Our robot has no wheel ahead of its axle. If it brakes too hard its nose dips, and this part must catch it on the floor before 9 degrees.

Datum: floor under the middle of the axle, y rearward; the wheels are 195 mm in diameter. Four M5 threaded posts, 8 mm across flats, end at z 30, at x ±44, y -166 and -138. Nothing may hang below their screws and snag.

In normal driving the part must clear a 1 in 12 ramp, which rises 15 mm at this place. The bumper's face is at y -197 in the middle and falls back at 19 degrees beyond x ±51.5. Its lower edge is at z 35. It moves in by 2.7 mm, or by about 6 mm at the end of one of its pads that is hit there, and must always touch first.

Allow 200 N upward at any point of the front edge, with scraping on hard floors. Forty a year.

A flat plate under the posts is enough: 5 mm 5052, laser-cut. Its underside is then 25 mm up, 10 mm over the ramp. The front edge at y -185 meets the floor at about 8 degrees and stays 12 mm behind the bumper's face, or 9.3 mm when that is pushed in, and about 6 mm where only a pad's end is hit.

That helps only with things that reach up to the bumper. One that is 25 to 35 mm high, such as a toe or a door sill, meets this plate first, and no bumper switch trips. The plate can't move up out of the way, as its edge must lie at z 28 or lower to touch before 9 degrees. So I ask the bumper's designer to lengthen the 2 mm rubber of the three middle front pads by 10 mm, in 60 Shore A, to hang down to z 25 in front of the plate. The plate's edge then lies 10 mm behind the rubber.

A pad trips its switch after 1.7 mm, at about 2 N. A toe 50 mm wide and only 26 mm high pushes the rubber 9 mm below its pad. With 4 N/mm2 and 33 mm4 the rubber bends by 2 x 9^3 / (3 x 4 x 33) = 3.7 mm, so the switch trips after 5.4 mm, before the plate is reached. A higher thing bends it less.

The longer rubber clears the ramp by about 9 mm. When the nose dips it meets the floor at about 7.5 degrees and folds, and the plate still catches the robot at 8. The rubber is still to be tried against blocks 26 and 30 mm high, and the plate must not be fitted without it.

The plate is 162 mm wide and 57 mm deep. The front edge is straight over the middle 100 mm, then falls back at 19 degrees like the bumper.

The worst load is 200 N on a front corner, 37 mm outside the posts. That is 7.4 N m on a section with two countersinks in it, 34 mm net, and gives about 52 MPa.

Countersunk M5 screws leave nothing below the plate. I leave it bare, since a coating would scrape off, and tumble it to round the edge that meets the floor.

The model, in FreeCAD:

```python
"""Skid. The origin is the middle of its lower front edge, which lies at y -185, z 25 from the brief's datum."""

import math
import FreeCAD as App
import Part
from FreeCAD import Vector

SIDES = (1, -1)

EDGE_R = 2  # free corners of blanks
CLEAR = {2: 2.4, 3: 3.4, 4: 4.5, 5: 5.5, 6: 6.6}
SINK_D = {2: 4.6, 3: 6.8, 5: 11.3}  # countersinks for ISO 10642
PAD = (100, 25, 10)
PAD_ANGLES = (19, 51)
SKID = (162, 57, 5)
SKID_SCREWS = [Vector(s * 44, y, 0) for s in SIDES for y in (19, 47)]


def mirrored(points):
    """A whole outline from its right half."""
    return [*points, *[(-p[0], *p[1:]) for p in reversed(points) if abs(p[0]) > 1e-6]]


def sunk(shape, seats, depth, size):
    hole_r, sink_r = CLEAR[size] / 2, SINK_D[size] / 2
    for at in seats:
        shape = shape.cut(Part.makeCylinder(hole_r, depth, at))
        shape = shape.cut(Part.makeCone(sink_r, hole_r, sink_r - hole_r, at))
    return shape


(width, depth, thickness), straight = SKID, PAD[0] / 2
points = mirrored([(straight, 0), (width / 2, (width / 2 - straight) * math.tan(math.radians(PAD_ANGLES[0]))), (width / 2, depth)])
outline = Part.makePolygon([Vector(*p) for p in [*points, points[0]]])
skid = Part.Face(outline).extrude(Vector(0, 0, thickness))
corners = [e for e in skid.Edges if e.BoundBox.ZLength > thickness / 2]
skid = skid.makeFillet(2 * EDGE_R, corners)
skid = sunk(skid, SKID_SCREWS, thickness, 5)

result = skid
Part.show(result)
```
